This part closes the open side of a humanoid robot's hip fork, so that the leg hangs between two supports. Datum: the hip pitch axis at the thigh's mid-plane, x along the axis, the fork's base toward −z.

- A ball bearing 45 × 58 × 7 sits on a stub of the leg's drive, from x = −44.1 to −51.1. This part holds its outer ring.
- The drive's back ends at x = −43.1 and swings from −30 to 100°.
- Plugs and leads come out through the stub: keep the middle 42 mm open.
- The fork's base ends in a face at x = −44.1, 68 wide, from z = −81 to −93, with M4 threads at y = ±28, z = −86.
- The thigh's cover passes at x = −69.

A hard landing puts 1.5 kN on the bearing, along z. There is no torque. Dry halls; 200 a year.

The load runs straight from a ring to a flat face, so a flat plate is enough. I mill it from 7075-T6, because the bearing seat has to be round and square to the mounting face.

The plate is 9 mm thick: 7 for the bearing and 2 for a lip behind it. The lip's 55 mm hole leaves the plugs free. The seat is 57.99, a light press, with 3 mm of wall round it.

From the 64 mm ring the sides widen to 68 at the foot, to match the fork. A 40 × 46 window leaves two legs about 13 wide, which see 1500 / (2 × 13 × 9) = 6.4 MPa.

The screw holes are plain, 4.5 mm, so the bearing finds its own centre before the screws are tightened. After that friction holds: two M4 screws of class 12.9 at about 6.5 kN each and a friction of 0.15 give 2 kN. Class 8.8 would give only 1.2 kN, and slip.

CAD program (build123d, mm):

```python
"""Hip idler cheek. Closes a fork, and carries the bearing on the back of the drive."""

import math
from collections import namedtuple
from build123d import *

HIP_DROP = 143  # hip roll axis to hip pitch axis
PILOT = 2  # how deep a link's recess takes a drive's output
LEAD_IN = 0.5  # the chamfer of each seat
N6 = 0.01
Screw = namedtuple("Screw", "pitch head key clear sink")
SCREW = {2: Screw(0.4, 3.8, 1.5, 2.4, 4.4), 2.5: Screw(0.45, 4.5, 2, 2.9, 5.1), 3: Screw(0.5, 5.5, 2.5, 3.4, 6.1), 4: Screw(0.7, 7, 3, 4.5, 7.6),
         5: Screw(0.8, 8.5, 4, 5.5, 9.2), 6: Screw(1, 10, 5, 6.6, 11), 8: Screw(1.25, 13, 6, 9, 14)}
BEARING = {6800: (10, 19, 5), 6802: (15, 24, 5), 6803: (17, 26, 5), 6805: (25, 37, 7), 6807: (35, 47, 7), 6809: (45, 58, 7), 6001: (12, 28, 8)}
Drive = namedtuple("Drive", [
    "name", "flange", "body", "circle", "bolt", "bolts", "ties",  # outside diameters; the circle of mounting screws and of the drive's own screws
    "boss", "out_circle", "out_bolt", "out_bolts", "race",  # the output
    "ring", "gear", "seat", "pitch", "size", "ratio",  # depths behind the crossed roller bearing, the gear and the flange; the gear
    "motor", "stator", "air_gap", "bearing", "tube", "way",  # motor diameter, length and bore; rotor bearing; encoder tube and its bore
    "brake", "brake_length", "post_circle", "cap_bolt", "board", "idler", "plug", "plug_at",
    "rated", "peak", "speed", "grams"])  # N m, degrees a second; grams of reducer, motor and brake
HIP = Drive("Hip", 114, 96, 105, 4, 8, 4, 86, 76, 5, 12, 94, 19, 34, 42, 81, 32, 50, 90, 26, 60, 6805, 19, 15, 64, 10, 82, 3, 1.6, 6809, "Micro-Fit", 14.5, 85, 250, 480, (1250, 620, 170))
LIMB = Drive("Limb", 80, 64, 72, 3, 6, 3, 56, 46, 4, 8, 62, 14, 25, 30, 51, 20, 100, 60, 19, 38, 6803, 12.5, 10, 42, 8, 54, 2.5, 1.6, 6809, "Micro-Fit", 14.5, 45, 107, 360, (480, 220, 70))
CAP_HEIGHT = 6
Depths = namedtuple("Depths", "shield motor wall pocket magnets board cap rear stub")


def depths(d):
    """Where each storey of a drive begins, behind its output face."""
    width = BEARING[d.bearing][2]
    shield = d.gear - 1.5
    motor = shield + width + 1.5
    wall = motor + d.stator + 0.5
    pocket = wall + width + 1
    magnets = pocket + d.brake_length + 0.5
    board = magnets + 5.5
    rear = board + d.board + CAP_HEIGHT
    return Depths(shield, motor, wall, pocket, magnets, board, board + d.board, rear, rear + (BEARING[d.idler][2] + 1 if d.idler else 0))


TOP = Plane.XY  # sketch in x, y; levels are z
SIDE = Plane.YZ  # sketch in y, z; levels are x
CUT = Mode.SUBTRACT
FAR = 600


def sin(a):
    return math.sin(math.radians(a))


def cos(a):
    return math.cos(math.radians(a))


def polar(r, a, at=(0, 0)):
    return (at[0] + r * cos(a), at[1] + r * sin(a))


def belt(*wheels):
    """The face inside a belt laid anticlockwise round wheels (u, v, r); a negative r is a hollow, and 0 a sharp corner."""
    spans = []
    for (u, v, r), (p, q, s) in zip(wheels, wheels[1:] + wheels[:1]):
        out = math.degrees(math.atan2(q - v, p - u) - math.acos((r - s) / math.hypot(p - u, q - v)))
        spans.append((polar(r, out, (u, v)), polar(s, out, (p, q)), out))
    edges = []
    for (u, v, r), (_, start, a), (end, onward, b) in zip(wheels, spans[-1:] + spans[:-1], spans):
        if r:
            sweep = (b - a) % 360 if r > 0 else -((a - b) % 360)
            edges.append(Edge.make_three_point_arc(start, polar(r, a + sweep / 2, (u, v)), end))
        if math.dist(end, onward) > 1e-6:
            edges.append(Edge.make_line(end, onward))
    return Face(Wire(edges))


def outline(*points, r=0):
    """The face inside a polygon; its corners are rounded by r, or by a point's third number."""
    if sum(a[0] * b[1] - a[1] * b[0] for a, b in zip(points, points[1:] + points[:1])) < 0:
        points = points[::-1]
    wheels = []
    for a, b, c in zip(points[-1:] + points[:-1], points, points[1:] + points[:1]):
        before, after = (Vector(a[:2]) - Vector(b[:2])).normalized(), (Vector(c[:2]) - Vector(b[:2])).normalized()
        radius, turn = b[2] if len(b) > 2 else r, after.cross(before).Z
        centre = Vector(b[:2]) + (before + after) * (radius / abs(turn) if radius else 0)
        wheels.append((centre.X, centre.Y, math.copysign(radius, turn)))
    return belt(*wheels)


def box(u0, u1, v0, v1, r=0):
    return outline((u0, v0), (u1, v0), (u1, v1), (u0, v1), r=r)


def disc(diameter, at=(0, 0)):
    return Pos(*at) * Face(Wire.make_circle(diameter / 2))


def pad(plane, faces, start=-FAR, end=FAR, mode=Mode.ADD):
    """Extrudes sketches between two levels."""
    faces = faces if isinstance(faces, list) else [faces]
    extrude([plane.offset(start) * f for f in faces], amount=abs(end - start), dir=plane.z_dir * (end - start), mode=mode)


def pocket(plane, faces, start=-FAR, end=FAR):
    pad(plane, faces, start, end, CUT)


def holes(plane, diameter, places, start=-FAR, end=FAR):
    pocket(plane, [disc(diameter, p) for p in places], start, end)


def turned(*points, plane=TOP, mode=Mode.ADD):
    """Revolves a half section of (diameter, level) about the plane's normal; a third number chamfers that corner."""
    section = []
    for a, b, c in zip(points[-1:] + points[:-1], points, points[1:] + points[:1]):
        a, corner, c = (Vector(p[0] / 2, 0, p[1]) for p in (a, b, c))
        section += [corner + (p - corner).normalized() * b[2] for p in (a, c)] if len(b) > 2 else [corner]
    revolve(plane * Face(Wire.make_polygon(section)), Axis(plane.origin, plane.z_dir), mode=mode)


def bore(plane, diameter, at, mouth, floor, either_way=False):
    """A bore with a lead-in at its mouth."""
    lead = math.copysign(LEAD_IN, floor - mouth)
    end = [(diameter, floor - lead), (diameter + 2 * LEAD_IN, floor)] if either_way else [(diameter, floor)]
    turned((0, mouth), (diameter + 2 * LEAD_IN, mouth), (diameter, mouth + lead), *end, (0, floor), plane=plane.shift_origin(plane.from_local_coords(at)), mode=CUT)


Fork = namedtuple("Fork", "drive face thick radius base drop base_thick half aside", defaults=[0])
YAW_FACE = -52
HIP_FORK = Fork(HIP, 56, 12, 47, LIMB, HIP_DROP + YAW_FACE, 12, 34)


def fork_levels(f):
    """Inner and outer face of the cheek, top and underside of the base, and the base's far end."""
    under = -f.drop - PILOT
    return f.face - PILOT, f.face - PILOT + f.thick, under + f.base_thick, under, f.face - depths(f.drive).rear - 1 if f.drive.idler else -f.half


def idler_screws(f):
    _, _, top, under, _ = fork_levels(f)
    return [(f.aside + y, (top + under + PILOT) / 2) for y in (-f.half + 6, f.half - 6)], 4 if f.drive is HIP else 3


f = HIP_FORK

_, _, _, under, end = fork_levels(f)
_, seat, width = BEARING[f.drive.idler]
places, size = idler_screws(f)
outer = end - width - 2
with BuildPart() as p:
    pad(SIDE, belt((0, 0, seat / 2 + 3), (f.aside - f.half, under, 0), (f.aside + f.half, under, 0)), end, outer)
    bore(SIDE, seat - N6, (0, 0), end, end - width)
    holes(SIDE, seat - 3, [(0, 0)])
    holes(SIDE, SCREW[size].clear, places)
    pocket(SIDE, box(f.aside + 14 - f.half, f.aside + f.half - 14, under + 10, -seat / 2 - 8, 4))

result = p.part
```
